- A rubber-mounted engine hangs above a fixed cross rod. This part stops its left lug before the flywheel, 5 mm above the rod, can touch.
- Datum: the rod's axis at the trike's centreline; distances are to the left, up and ahead, the last two along a frame that leans 16° forward.
- Rod: 8 mm outside, free from 52 to 70 mm left.
- Lug: 14 mm round, axis fore and aft, 46 mm left and 15 mm up, reaching from 14 to 26 mm ahead.
- The lug may move 2.5 mm down or outward; then it lands with up to 75 N.
- It also holds an M3 eye bolt for a brake line: eye centre 68 mm left, 21 mm up, 28 mm ahead, and 9 mm beyond the bolt's collar. Side pull is under 5 N.
- Oil, petrol, vibration. Twelve a year, without moulds.

One piece has to hold a curved stop, a rod sleeve and a bolt seat at three different depths. Printing it in PA12 powder does that without tooling, and nylon is kind to the engine's cast lug.

The stop is a saddle of 9.5 mm inner radius, the lug's 7 mm plus 2.5. It wraps 165°, from 35° inside the bottom round the outer side to 40° above level, so it catches the lug going down and outward. It is 8 mm wide with a 3.5 mm wall.

An 18 mm sleeve fills the free length of rod and is bonded through a port. The lug lands about 18 mm ahead of the rod, so 75 N twists the sleeve with 1.35 N m, about 0.75 MPa in the glue.

The eye bolt stands in a 7 mm thick boss whose front face is 19 mm ahead, which puts the eye at 28. Both ends of its hole are cleared for collar and nut.

The part in build123d (millimetres):

```python
"""Left snubber. It also carries the eye bolt of the left brake line.

The origin is on the trike's centreline, 157 below the rod's axis; -x is left, +y ahead and +z up."""

from build123d import *

SLEEVE_D, SLEEVE_BORE = 14, 8.4
SOCKET_BORE = 8.4
LEAD_IN = 0.5
STOUT_SLEEVE_D = 17
GLUE_PORT, GLUE_RING = 1.5, (2, 0.4)  # epoxy is injected through the port into the ring (width, depth) once the frame stands dry-fitted
CROSS_U = 157
M3_HOLE = 3.4
GUIDE_AT = (-68, 28, 178)
GUIDE_EYE = 9
GUIDE_BOSS = (9, 7)
CRANK_V = 63
CRANK_U = 216
LUG_Y = -49
FAN_LUG = (46, -44)
LUG_D = 14
SNUBBER_X, SNUBBER_GAP, SADDLE_T, SADDLE_W, SADDLE_ARC, SNUBBER_WEB = (52, 70), 2.5, 3.5, 8, (-125, 40), (56, 64)
UP = (Align.CENTER, Align.CENTER, Align.MIN)
CUT = Mode.SUBTRACT
X = Vector(1, 0, 0)
Y = Vector(0, 1, 0)


def aim(origin, z_dir, x_dir=None):
    return Plane(origin, x_dir=x_dir, z_dir=z_dir).location


def section(*points, plane=Plane.XZ):
    with BuildSketch(plane) as sketch:
        Polygon(*points, align=None)
    return sketch.sketch


def boss(d, start, end, mode=Mode.ADD):
    """A round boss, or with CUT a hole, from one point to another."""
    way = Vector(end) - Vector(start)
    with Locations(aim(start, way)):
        Cylinder(d / 2, way.length, align=UP, mode=mode)


def boss_y(d, y0, y1, at=(0, 0), mode=Mode.ADD):
    boss(d, (at[0], y0, at[1]), (at[0], y1, at[1]), mode)


def block(x0, x1, y0, y1, z0, z1, r=0, about=None, mode=Mode.ADD):
    """A block between six faces; r rounds the edges along one axis, or all of them."""
    with BuildPart(mode=Mode.PRIVATE) as part:
        with Locations((x0, y0, z0)):
            Box(x1 - x0, y1 - y0, z1 - z0, align=Align.MIN)
        if r:
            fillet(part.edges().filter_by(about) if about else part.edges(), r)
    add(part.part, mode=mode)


def glue_ring(middle):
    """The corners of the ring groove in a bore's section, as (along, radius)."""
    (width, depth), r = GLUE_RING, SOCKET_BORE / 2
    return [(middle + width / 2 + depth, r), (middle + width / 2, r + depth), (middle - width / 2, r + depth), (middle - width / 2 - depth, r)]


def sleeve_bore(x0, x1, at=(0, 0, 0), way=X, port=Y):
    """The bore of a sleeve that is bonded on a frame tube, with its lead-ins and its glue port."""
    r, middle, plane = SLEEVE_BORE / 2, (x0 + x1) / 2, Plane(at, x_dir=way, z_dir=port)
    bore = section((x0, 0), (x1, 0), (x1, r + LEAD_IN), (x1 - LEAD_IN, r), *glue_ring(middle), (x0 + LEAD_IN, r), (x0, r + LEAD_IN), plane=Plane.XY)
    revolve(plane * bore, Axis(at, way), mode=CUT)
    boss(GLUE_PORT, plane.from_local_coords((middle, 0, 0)), plane.from_local_coords((middle, 0, STOUT_SLEEVE_D / 2 + 1)), CUT)


def across(y):
    """The plane at y whose own x and y are the piece's x and z; it extrudes aft."""
    return Plane.XZ.offset(-y)


def snubber(guide=False):
    """The right-hand form, bonded on the cross rod. Its saddle catches the engine's lug after 2.5 of travel, half the flywheel's gap to the rod."""
    lug, rod = (FAN_LUG[0], CRANK_U + FAN_LUG[1]), Vector(0, 0, CROSS_U)
    inner, aft = LUG_D / 2 + SNUBBER_GAP, CRANK_V + LUG_Y
    with BuildPart() as part:
        boss(SLEEVE_D, rod + X * SNUBBER_X[0], rod + X * SNUBBER_X[1])
        block(*SNUBBER_WEB, 0, aft + SADDLE_W, CROSS_U - 4, lug[1] + 2, 2, Axis.Y)
        wall = section((inner, aft), (inner + SADDLE_T, aft), (inner + SADDLE_T, aft + SADDLE_W), (inner, aft + SADDLE_W), plane=Plane.XY)
        revolve(Pos(lug[0], 0, lug[1]) * Rot(0, -SADDLE_ARC[1], 0) * wall, Axis((lug[0], 0, lug[1]), Y), SADDLE_ARC[1] - SADDLE_ARC[0])
        block(lug[0], SNUBBER_WEB[0] + 2, aft, aft + SADDLE_W, CROSS_U - 4, lug[1])
        boss_y(2 * inner, aft, aft + SADDLE_W, lug, CUT)
        if guide:
            at, face = (-GUIDE_AT[0], GUIDE_AT[2]), GUIDE_AT[1] - GUIDE_EYE
            with BuildSketch(across(face)):
                SlotCenterPoint((at[0] - 2, at[1] - 6), at, GUIDE_BOSS[0])
            extrude(amount=GUIDE_BOSS[1])
            boss_y(M3_HOLE, 0, face, at, CUT)
            boss_y(GUIDE_BOSS[0] - 1, 0, face - GUIDE_BOSS[1], at, CUT)
            boss_y(GUIDE_BOSS[0] - 1, face, aft + SADDLE_W, at, CUT)
        sleeve_bore(*SNUBBER_X, rod, X, -Y)
    return part.part


right = snubber(guide=True)

with BuildPart() as part:
    add(right)
    mirror(about=Plane.YZ, mode=Mode.REPLACE)

result = part.part
```
